- Frame of a micro servo: gears above; motor, angle sensor and board below. 300,000 a year, dry use.
- Datum: middle of the servo's base, x toward the lead, z up.
- Covers meet it at z 14.6 (23.2 x 11.5 mm) and z 6.4 (23.34 x 11.64). Four 1 mm screws pass at x ±10.4, y ±4.75.
- Motor: x -6.015, 10 diameter, 8 across its x flats, front face z 13.7, nose 4.0.
- Sensor: x 5.85, 8.6 diameter, face z 13.1, nose 2.6; hooks at y ±3.9 catch at z 14.6.
- Gear pin: 1.2 diameter, x -0.15, foot z 12.6, about 15 N sideways there.
- On the pin, a 9.94 wheel, underside z 14.5. On the sensor axis, a gear, underside z 15.35, pushing down with 30 N.
- Board: top at z 2.8, to be supported near x -1.5.
- Three 1.2 mm wires leave over an edge at x 10.4, z 2.1, in a 3.8 wide notch, and need gripping.

Motor, gear pin and sensor set the gear centres from below, so their seats share one deck, moulded with the walls as one piece in PA6. The rooms open downward with 0.5 degrees of draft, and every hole runs along z, so the mould needs no side action.

The deck is 0.9 mm thick over the motor and 1.5 over the sensor, where its hooks grip. The sensor's nose is pressed into a 2.56 bore. The gear pin gets a 1.17 bore, 1.9 deep, in a boss that hangs below the deck. The three seats are each held in a 0.1 zone.

A well 0.25 deep clears the first wheel and thins the deck to 0.65 over the motor. The 30 N push lands on a 4.2 mm collar round the sensor axis, left open over 120 degrees because that wheel sweeps through there.

A 0.8 mm bulkhead and a rib hold the motor's flats. Lips above and keys below locate the covers, and two stand-offs reach down to the board. At the lead end a tongue enters the notch and squeezes the wires to about 1.0.

The part in CadQuery (millimetres):

```python
"""Middle case."""

import math
import cadquery as cq

CASE_L = 23.2
CASE_W = 11.5
CORNER_R = 0.9
EDGE_R = 0.3
LOWER_SEAM = 6.4
UPPER_SEAM = 14.6
DRAFT, BASE_DRAFT = 0.5, 1.0
WALL = 0.9
LEAD_IN = 0.3
INSIDE_R = 0.25
FIT = 0.05
SEAM_FLARE = (UPPER_SEAM - LOWER_SEAM) * math.tan(math.radians(DRAFT))
SEAM_L, SEAM_W = CASE_L + 2 * SEAM_FLARE, CASE_W + 2 * SEAM_FLARE
BOSS_D = 2.8
WHEEL_ROOM_D = 10.25
DECK_Z = UPPER_SEAM - WALL  # underside of the gear deck
POT_Z = UPPER_SEAM - 1.5  # its underside over the sensor, where it bears a push on the horn
RIB_T, LIP_H = 0.8, 0.6
WELL_Z, PAD_H = UPPER_SEAM - 0.25, 0.15  # well of the first wheel, and the thrust pad in it
THRUST_D, THRUST_ARC = 4.2, 240  # thrust collar under the second gear, open toward the first wheel
KEY_W, KEY_H, STANDOFF_W = 0.8, 0.8, 1.2  # keys and the board's stand-offs, which enter the bottom cover
NOTCH_W = 3.8
SADDLE_Z = 2.1
TONGUE_Z, NOTCH_DRAFT = 2.85, 2  # the tongue closes the notch and squeezes the lead to 1.0 on the saddle
SCREW_X = 10.4
SCREW_Y = 4.75
SCREW_CLEAR = 1.1
POST_R = 1.1
CORNERS = [(x, y) for x in (-SCREW_X, SCREW_X) for y in (-SCREW_Y, SCREW_Y)]
MODULE = 0.3
BACKLASH = 0.015
FAST_BACKLASH = 0.045  # the two fast stages, whose play hardly reaches the horn, have room for the moulded centres
MOTOR_PINION, PINION, WHEEL = (7, 0.55, 2.92, BACKLASH), (8, 0.5, 3.22, BACKLASH), (32, -0.5, 9.94, FAST_BACKLASH)
CENTRES = MODULE * (PINION[0] + WHEEL[0]) / 2
MOTOR_CENTRES = MODULE * ((MOTOR_PINION[0] + WHEEL[0]) / 2 + MOTOR_PINION[1] + WHEEL[1])
OUTPUT_X = 5.85
PIN_X = OUTPUT_X - CENTRES
MOTOR_X = PIN_X - MOTOR_CENTRES
THIN_T = 0.6
PRESS, RUN_PLAY, BREAK, MOUTH = 0.03, 0.02, 0.1, 0.15  # MOUTH: the lead-in of a bore whose wall has no room for more
WHEEL_GAP = 0.25
GEAR1_Z = WELL_Z + PAD_H
GEAR2_Z = GEAR1_Z + THIN_T + WHEEL_GAP
PIN_D = 1.2
PIN_Z = 12.6
MOTOR_D = 10.0
MOTOR_FLATS = 8.0
MOTOR_L = 10.6
NOSE_D = 4.0
BULKHEAD_X = MOTOR_X + MOTOR_FLATS / 2 + FIT + SEAM_FLARE + RIB_T / 2
BOARD_GAP = 0.3
BOARD_TOP = DECK_Z - MOTOR_L - BOARD_GAP
POT_NOSE_D = 2.6
POT_PRESS = 0.04
HOOK_Y = 3.9
HOOK_W = 1.5
SLOT_W = 1.0


def level(z):
    return cq.Workplane("XY", origin=(0, 0, z))


def rounded(length, width, radius, points):
    """Rectangles with rounded corners about these points."""
    return cq.Sketch().push(points).rect(length, width).reset().vertices().fillet(radius)


def bore(diameter, depth, lead_in=LEAD_IN):
    """A hole from z = 0 upward, with a lead-in at its mouth."""
    r = diameter / 2
    return (
        cq.Workplane("XZ")
        .polyline([(0, 0), (r + lead_in / 2, 0), (r, lead_in), (r, depth), (0, depth)])
        .close()
        .revolve(360, (0, 0, 0), (0, 1, 0))
    )


def corner_blocks(radius, root, tip, corners=CORNERS):
    """Drafted blocks from height root to tip that fill the case's corners; at the tip they have this radius about the screws."""
    grown = radius + abs(tip - root) * math.tan(math.radians(DRAFT))
    centres = [(x + math.copysign(POST_R, x), y + math.copysign(POST_R, y)) for x, y in corners]
    size = 2 * (grown + POST_R)
    return level(root).placeSketch(rounded(size, size, grown, centres)).extrude(tip - root, taper=DRAFT)


def inside_corners(room, mouth):
    """The room's outward edges, where the moulding's walls, posts and ribs meet; it is open at height mouth."""
    corners = []
    for solid in room.solids().vals():
        faces = [(face, face.Edges()) for face in solid.Faces()]
        for edge in solid.Edges():
            middle = edge.positionAt(0.5)
            if abs(middle.z - mouth) <= FIT:
                continue
            normals = [face.normalAt(middle) for face, edges in faces if any(edge.isSame(e) for e in edges)]
            across = normals[0] - normals[-1]
            # the sum of the outward normals is not needed: a step across the edge tells on which side the room lies
            if across.Length > 0.2 and not solid.isInside(middle + across * 0.01):
                corners.append(edge)
    return corners


def middle_case_skin():
    room_l, room_w = CASE_L - 2 * (WALL + FIT), CASE_W - 2 * (WALL + FIT)
    skin = (
        level(LOWER_SEAM)
        .placeSketch(rounded(SEAM_L, SEAM_W, CORNER_R + SEAM_FLARE, [(0, 0)]))
        .extrude(UPPER_SEAM - LOWER_SEAM, taper=DRAFT)
    )
    # lips that locate the top cover
    end_x, side_y = (room_l - RIB_T) / 2, (room_w - RIB_T) / 2
    end_lips = rounded(RIB_T, 2 * (SCREW_Y - POST_R - FIT), INSIDE_R, [(-end_x, 0), (end_x, 0)])
    side_lips = rounded(NOSE_D, RIB_T, INSIDE_R, [(MOTOR_X - 1, side_y), (MOTOR_X - 1, -side_y)])
    for lips in (end_lips, side_lips):
        skin = skin.union(
            level(UPPER_SEAM).placeSketch(lips).extrude(LIP_H, taper=DRAFT).faces(">Z").edges().chamfer(LEAD_IN / 2)
        )
    # well of the first wheel, with the thrust pad and the seat of the gear pin
    skin = (
        skin.cut(level(WELL_Z).center(PIN_X, 0).circle(WHEEL_ROOM_D / 2).extrude(UPPER_SEAM - WELL_Z))
        .union(level(WELL_Z).center(PIN_X, 0).circle(BOSS_D / 2).extrude(PAD_H))
        .cut(
            bore(PIN_D - PRESS, GEAR1_Z - PIN_Z)
            .rotate((0, 0, 0), (1, 0, 0), 180)
            .translate((PIN_X, 0, GEAR1_Z))
        )
    )
    # thrust collar under the second gear
    r, half_arc = THRUST_D / 2, math.radians(THRUST_ARC / 2)
    collar = (
        level(UPPER_SEAM)
        .center(OUTPUT_X, 0)
        .moveTo(0, 0)
        .lineTo(r * math.cos(half_arc), -r * math.sin(half_arc))
        .threePointArc((r, 0), (r * math.cos(half_arc), r * math.sin(half_arc)))
        .close()
        .extrude(GEAR2_Z - UPPER_SEAM)
    )
    return skin.union(collar)


def lead_notch(floor, x0, x1, play=0.0):
    """The notch in the bottom cover's end from x0 to x1, or with play the tongue that fills it."""
    height, half = LOWER_SEAM - floor, NOTCH_W / 2 - play
    flare, lean = (height * math.tan(math.radians(angle)) for angle in (NOTCH_DRAFT, BASE_DRAFT))
    half += (floor - SADDLE_Z) * flare / height
    along = (
        cq.Workplane("XZ")
        .polyline([(x0 + lean, floor), (x1 - lean, floor), (x1, LOWER_SEAM), (x0, LOWER_SEAM)])
        .close()
        .extrude(NOTCH_W, both=True)
    )
    across = (
        cq.Workplane("YZ")
        .polyline([(-half, floor), (half, floor), (half + flare, LOWER_SEAM), (-half - flare, LOWER_SEAM)])
        .close()
        .extrude(SEAM_L)
    )
    return along.intersect(across)


def make_middle_case():
    depth = DECK_Z - LOWER_SEAM
    flare = depth * math.tan(math.radians(DRAFT))
    pocket = MOTOR_FLATS / 2 + FIT + flare
    key_x, key_y = SCREW_X - POST_R - FIT - RIB_T / 2, SEAM_W / 2 - WALL - FIT - KEY_W / 2

    # rooms of motor and sensor
    motor_room = (
        level(LOWER_SEAM)
        .center(MOTOR_X, 0)
        .circle(MOTOR_D / 2 + FIT + flare)
        .extrude(depth, taper=DRAFT)
        .intersect(level(LOWER_SEAM).center(MOTOR_X, 0).rect(MOTOR_FLATS, SEAM_W).extrude(depth, taper=DRAFT))
    )
    room = (
        level(LOWER_SEAM)
        .rect(SEAM_L - 2 * WALL, SEAM_W - 2 * WALL)
        .extrude(depth, taper=DRAFT)
        .union(motor_room)
    )
    # screw posts
    room = room.cut(corner_blocks(POST_R, DECK_Z, LOWER_SEAM))
    # bulkhead and rib on the motor's flats, ribs that carry the keys
    ribs = (
        level(DECK_Z)
        .moveTo(BULKHEAD_X, 0)
        .rect(RIB_T + 2 * flare, SEAM_W)
        .moveTo(MOTOR_X - pocket + flare - WALL, 0)
        .rect(2 * WALL, RIB_T + 2 * flare)
        .pushPoints([(key_x + RIB_T / 2, side * (key_y + KEY_W / 2)) for side in (1, -1)])
        .rect(2 * (RIB_T + flare), 2 * (KEY_W + flare))
        .extrude(-depth, taper=DRAFT)
    )
    room = room.cut(ribs)
    # the deck is thicker over the sensor
    room = room.cut(
        cq.Workplane("XY", origin=(BULKHEAD_X, 0, POT_Z)).box(
            SEAM_L, SEAM_W, DECK_Z - POT_Z, centered=(False, True, False)
        )
    )
    # boss under the gear pin
    room = room.cut(
        level(DECK_Z).center(PIN_X, 0).circle(BOSS_D / 2).extrude(PIN_Z - WALL - DECK_Z, taper=DRAFT)
    )
    room = room.newObject(inside_corners(room, LOWER_SEAM)).fillet(INSIDE_R)

    case = middle_case_skin().cut(room)
    # keys that locate the bottom cover
    keys = (
        level(LOWER_SEAM)
        .placeSketch(rounded(RIB_T, KEY_W, INSIDE_R, [(key_x, -key_y), (key_x, key_y)]))
        .extrude(-KEY_H, taper=DRAFT)
        .faces("<Z")
        .edges()
        .chamfer(LEAD_IN / 2)
    )
    # tongue that pinches the lead
    tongue = (
        lead_notch(TONGUE_Z, SEAM_L / 2 - WALL, SEAM_L / 2, FIT)
        .faces("<Z")
        .edges("|Y")
        .fillet(EDGE_R / 2)
    )
    # stand-offs of the board, which also key the bottom cover
    standoff_y = key_y + (KEY_W - STANDOFF_W) / 2
    standoffs = (
        level(LOWER_SEAM)
        .placeSketch(
            rounded(RIB_T, STANDOFF_W, INSIDE_R, [(BULKHEAD_X, -standoff_y), (BULKHEAD_X, standoff_y)])
        )
        .extrude(BOARD_TOP - LOWER_SEAM, taper=DRAFT)
        .faces("<Z")
        .edges()
        .chamfer(BREAK)
    )
    case = case.union(keys).union(tongue).union(standoffs)
    # pilots of motor and potentiometer, slots for its hooks
    case = (
        case.cut(bore(NOSE_D + RUN_PLAY, WALL, MOUTH).translate((MOTOR_X, 0, DECK_Z)))
        .cut(bore(POT_NOSE_D - POT_PRESS, GEAR2_Z - POT_Z).translate((OUTPUT_X, 0, POT_Z)))
        .cut(
            level(POT_Z)
            .pushPoints([(OUTPUT_X, side * (HOOK_Y + FIT - SLOT_W / 2)) for side in (1, -1)])
            .rect(HOOK_W + 2 * FIT, SLOT_W)
            .extrude(UPPER_SEAM - POT_Z)
        )
    )
    # ways of the case screws
    return case.cut(
        level(LOWER_SEAM)
        .pushPoints(CORNERS)
        .circle(SCREW_CLEAR / 2 + SEAM_FLARE)
        .extrude(UPPER_SEAM - LOWER_SEAM, taper=DRAFT)
    )


result = make_middle_case()
```
